- Closes the outer side of a pivot eye on a robot's gas spring. It keeps grease in and dirt out, and stops the bearing from creeping outward. Two per robot, 3,000 a year.
- Datum: middle of the bearing, z outward.
- The bearing's outer ring is Ø80 and ends at z 11.5; leave about 0.3 mm to it. Its Ø80 seat runs on to the eye's face at z 38.
- The face has four M6 threads on Ø97.
- Inside, the pivot's Ø44 washer and its screw reach z 27.5 and swing relative to the eye.
- Dust and splashed coolant outside; only small side loads.

Side loads are small, so aluminium is enough. The cap is turned in one piece, then drilled and painted.

A spigot of Ø79.8 slides into the bearing's seat and reaches down to z 11.8, which leaves 0.3 mm to the outer ring. It is hollowed to Ø70, so it can touch only that ring. The hollow goes up to z 36, 8.5 mm above the pivot's screw, and leaves a 10 mm end wall.

The Ø114 flange is 8 mm thick and lies on the eye's face. Its four screw seats are sunk 5 mm, which keeps 3 mm of metal under each M6 head.

The spigot has about 0.1 mm of play all round, so it doesn't seal. Between two dry faces coolant would creep in, and oil would bleed out of the grease. The cap therefore goes on with an unbroken bead of liquid gasket on the eye's face, in the band of about 5 mm between the Ø80 seat and the screw holes. Both faces stay free of paint there and are wiped clean of grease first, and the screws are tightened while the bead is wet.

The part in CadQuery (millimetres):

```python
"""Eye cap."""

import cadquery as cq

SLIP_PLAY = 0.2  # the spigot's diameter is this much under the bearing's, so that it slides into the seat
END_PLAY = 0.3  # between a bearing and the spigot that shuts it in
LEAD = 0.5  # lead-in chamfer
CLEARANCE = {3: 3.4, 4: 4.5, 5: 5.5, 6: 6.6, 8: 9, 10: 11, 12: 13.5, 16: 17.5}
HEAD_D = {3: 5.5, 4: 7, 5: 8.5, 6: 10, 8: 13, 10: 16, 12: 18, 16: 24}

EYE_HALF = 38  # the eye's face; liquid gasket seals the flange to it, inside the ring of screws
CAP_D, CAP_THICK = 114, 8
BOLT_SIZE, BOLT_CIRCLE, BOLT_COUNT = 6, 97, 4
BEARING = {"22208": (40, 80, 23)}

CAP_SEAT = EYE_HALF + 3
CAP_TOP = EYE_HALF + CAP_THICK
SPIGOT_D = BEARING["22208"][1] - SLIP_PLAY
SPIGOT_END = BEARING["22208"][2] / 2 + END_PLAY
BORE_D, BORE_END = 70, EYE_HALF - 2

result = (
    # flange
    cq.Workplane("XY", origin=(0, 0, EYE_HALF))
    .circle(CAP_D / 2)
    .extrude(CAP_THICK)
    .edges()
    .chamfer(LEAD)
    # hollow spigot
    .faces("<Z")
    .workplane()
    .circle(SPIGOT_D / 2)
    .extrude(EYE_HALF - SPIGOT_END)
    .faces("<Z")
    .workplane()
    .hole(BORE_D, BORE_END - SPIGOT_END)
    .faces("<Z")
    .edges()
    .chamfer(LEAD)
    # seats for screw heads, with their through holes
    .faces(">Z")
    .workplane(origin=(0, 0, CAP_TOP))
    .polarArray(BOLT_CIRCLE / 2, 180 / BOLT_COUNT, 360, BOLT_COUNT)
    .cboreHole(CLEARANCE[BOLT_SIZE], HEAD_D[BOLT_SIZE] + 1, CAP_TOP - CAP_SEAT)
)
```
